Jets of water and detergent are aimed at the ends of a conveyor drum, and this ring, turning with the end housing at 275 rpm, must break them before they reach the lip seal behind it. Measured inward from the housing's outer face, its seat is 54 mm across and 7.5 mm deep, ending on a shoulder with a 50 mm opening where the seal begins at 8 mm; within it stand a collar 44 mm across, whose inner face lies 2 to 5 mm deep as the drum floats, and beyond that a sleeve 35 mm across. The ring has to come out from outside whenever the seal is changed, and two per drum make 4,000 a year.

Water should meet a narrow, bent path rather than a straight one. The ring is therefore bored 45 round the 44 mm collar and steps in to 36 round the 35 mm sleeve, with 0.5 mm of radial gap at both. The step is 1.5 thick and starts 6 mm deep, so it clears the collar by 1 mm even at the end of the float.

Inside the 45 bore runs a groove 2 wide and 48 across. It is a chamber where a jet can spread and lose speed, and with the collar off, a puller's hooks grip it. That leaves 3 mm of wall behind the groove.

The outside is 54.04, a light press of 0.04 that can be drawn again, with 0.3 chamfers to start it. The ring stops on the shoulder and so never pushes on the seal.

I turn it from 304, which needs no coating. Step, groove and press seat come in one chucking, so the gaps stay even all round.

The part in CadQuery (millimetres):

```python
"""Labyrinth ring. Its groove is the labyrinth's chamber, and takes the hooks of a puller.

z runs inward, and z = 0 lies 6 mm deep from the housing's outer face, where the step starts.
"""

import cadquery as cq

LABYRINTH_FIT = 0.04
SEAL_BORE = 35
BOSS_H = 6
LABYRINTH_SEAT_D = 54
LABYRINTH_SEAT_Z = 1.5
LABYRINTH_D, LABYRINTH_GAP = 44, 0.5
PULLER_GROOVE_D = 48
PULLER_GROOVE_Z = -3
PULLER_GROOVE_W = 2

puller_groove = (
    cq.Workplane("XY", origin=(0, 0, PULLER_GROOVE_Z))
    .circle(PULLER_GROOVE_D / 2)
    .extrude(PULLER_GROOVE_W)
)

labyrinth = (
    cq.Workplane("XY", origin=(0, 0, -BOSS_H))
    .circle((LABYRINTH_SEAT_D + LABYRINTH_FIT) / 2)
    .extrude(BOSS_H + LABYRINTH_SEAT_Z)
    .edges("%CIRCLE")
    .chamfer(0.3)
    .faces("<Z")
    .workplane(origin=(0, 0, -BOSS_H))
    .cboreHole(SEAL_BORE + 2 * LABYRINTH_GAP, LABYRINTH_D + 2 * LABYRINTH_GAP, BOSS_H)
    .cut(puller_groove)
)

result = labyrinth
```
